The driven wheels of a 2.3 kg floor robot need tyres that grip vinyl still damp from disinfectant, without marking it. The finished wheel is 60 mm across and 16 mm wide; the arch above leaves 1.3 mm.

The tyre goes on a rough nylon rim 52 mm across at its middle and 51.6 mm at its edges. Halfway along the rim runs a bead, 0.8 mm high and 2 mm wide at its foot. The tyre must not creep sideways when the robot turns on the spot.

Each wheel carries 9 N, and 295 N for a moment if the robot is stepped on. Drive torque peaks at 0.4 N·m. The wheel also has to climb 3 mm door strips. Forty tyres a year.

Grip on a damp floor calls for a soft tyre with edges in its tread, and the rim's bead calls for a tyre that closes round it. TPE injected over the finished hub does both, with no stretching or glue. The bead then keys the tyre against side force. The hold against turning rests on the rough rim and is to be tested at 0.4 N·m.

- The rubber is 4 mm thick between the rim and the 60 mm tread.
- Each side has 24 grooves, 2.4 mm wide and 1.4 mm deep, staggered by half a pitch. They give edges for damp vinyl and door strips.
- The grooves stop 0.8 mm short of the middle, which leaves a continuous 1.6 mm band. The mould parts there, and each half draws its own grooves out sideways.
- The tread falls 0.1 mm toward its sides, and the corners are bevelled by 1 mm.

The model, in build123d:

```python
"""Tyre."""

import math
from build123d import *

DRAFT = 1
WHEEL_D, WHEEL_W, WHEEL_U, RIM_D, TREADS = 60, 16, 21, 52, 24


def polygon(points):
    return Face(Wire.make_polygon(points))


def spun(points):
    """An outline of (r, z) turned about z."""
    return Solid.revolve(polygon([(r, 0, z) for r, z in points]), 360, Axis.Z)


def drafted(face, root, tip, draft=DRAFT):
    """A flat outline of lines and arcs, true at its tip and wider toward its root."""
    face = face.faces()[0]
    prism = Solid.extrude(face.moved(Pos(0, 0, root)), (0, 0, tip - root))
    sides = [f for f in prism.faces() if abs(f.normal_at().Z) < 0.5]
    return prism.draft(sides, Plane((0, 0, tip), z_dir=(0, 0, tip - root)), draft) if draft else prism


def bar(x0, x1, y0, y1, root, tip, r=0, draft=DRAFT):
    """A rib, pad or pocket with corners of radius r, true at its tip."""
    face = Face.make_rect(abs(x1 - x0), abs(y1 - y0)).moved(Pos((x0 + x1) / 2, (y0 + y1) / 2))
    return drafted(face.fillet_2d(r, face.vertices()) if r else face, root, tip, draft)


WHEEL_MID = WHEEL_U + WHEEL_W / 2


def rim_profile():
    """The hub's outside, with the bead that keys the tyre."""
    r, u0, u1 = RIM_D / 2, WHEEL_U, WHEEL_U + WHEEL_W
    return [(r - 0.2, u0), (r, WHEEL_MID - 1), (r + 0.8, WHEEL_MID - 0.8), (r + 0.8, WHEEL_MID + 0.8), (r, WHEEL_MID + 1), (r - 0.2, u1)]


r, u0, u1 = WHEEL_D / 2, WHEEL_U, WHEEL_U + WHEEL_W
with BuildPart() as tyre:
    add(spun([*rim_profile(), (r - 1, u1), (r - 0.1, u1 - 1), (r, WHEEL_MID), (r - 0.1, u0 + 1), (r - 1, u0)]))
    for side, start in ((u0 - 1, 0), (u1 + 1, 180 / TREADS)):  # staggered tread
        with PolarLocations(0, TREADS, start):
            add(bar(r - 1.4, r + 1, -1.2, 1.2, side, WHEEL_MID + math.copysign(0.8, side - WHEEL_MID)), mode=Mode.SUBTRACT)

result = tyre.part
```
